A steel piston must not touch the hard anodised 6 mm bore it runs in. This part keeps it off and carries the rear share of the side load, up to 9.5 N, over a 5.1 mm stroke at up to 500 mm/s, greased.

Measured forward from the piston's rear face, the hub is 4 mm across, with a groove from 0.25 to 0.8 mm whose floor is 3.6 mm across. The hub's rear chamfer starts at 3.5 mm. The lips of a seal begin at 1.1 mm and must stay free. Compressed air arrives from behind and has to reach that seal without delay.

It is fitted by hand from the rear, without adhesive. PTFE and copper alloys are not allowed. Temperatures run from -20 to 80 °C. We need 8,000 a year.

Acetal slides well on a greased anodised bore without PTFE, and it is springy enough to snap on. I mould the band as a split ring, 5.9 mm outside, which leaves 0.1 mm of play on the diameter.

It is 1 mm long, so it ends 0.1 mm short of the lips. A rib inside, 0.5 mm wide and 3.6 mm across, drops into the hub's groove and bears on its floor. On either side the ring opens to 4.1 mm and clears the hub. The chamfer enters the rib at 3.5 mm and spreads it over the 4 mm hub.

The 0.6 mm split allows that spreading and is also the air's way to the seal. Chamfers of 0.15 mm on the outer edges leave a running face 0.7 mm long. Its pressure is 9.5/(5.9 x 0.7) = 2.3 MPa, which is light for acetal. Both ends are alike, so it cannot be fitted the wrong way round.

The model, in CadQuery:

```python
"""Guide band. Origin: in an end face; both ends are alike."""

import cadquery as cq

BORE = 6
MOUTH_CHAMFER = 0.15
BAND_D, BAND_L, BAND_GAP = BORE - 0.1, 1, 0.6
RIB_D, RIB_W = 3.6, 0.5  # the rib inside it snaps into the piston and bears on the groove's floor
RIB_START = (BAND_L - RIB_W) / 2
HUB_D = 4  # carries the band and the seal
BAND_HOLE_D = HUB_D + 0.1

band = (
    cq.Workplane("XY")
    .circle(BAND_D / 2)
    .extrude(BAND_L)
    .edges("%CIRCLE")
    .chamfer(MOUTH_CHAMFER)
    .faces(">Z")
    .workplane(origin=(0, 0, 0))
    .cboreHole(RIB_D, BAND_HOLE_D, RIB_START)
    .faces("<Z")
    .workplane(origin=(0, 0, 0))
    .circle(BAND_HOLE_D / 2)
    .cutBlind(-RIB_START)
)
gap = (
    cq.Workplane("XY")
    .box(BAND_D, BAND_GAP, BAND_L, centered=(False, True, False))
    .translate((-BAND_D, 0, 0))
)

result = band.cut(gap)
```
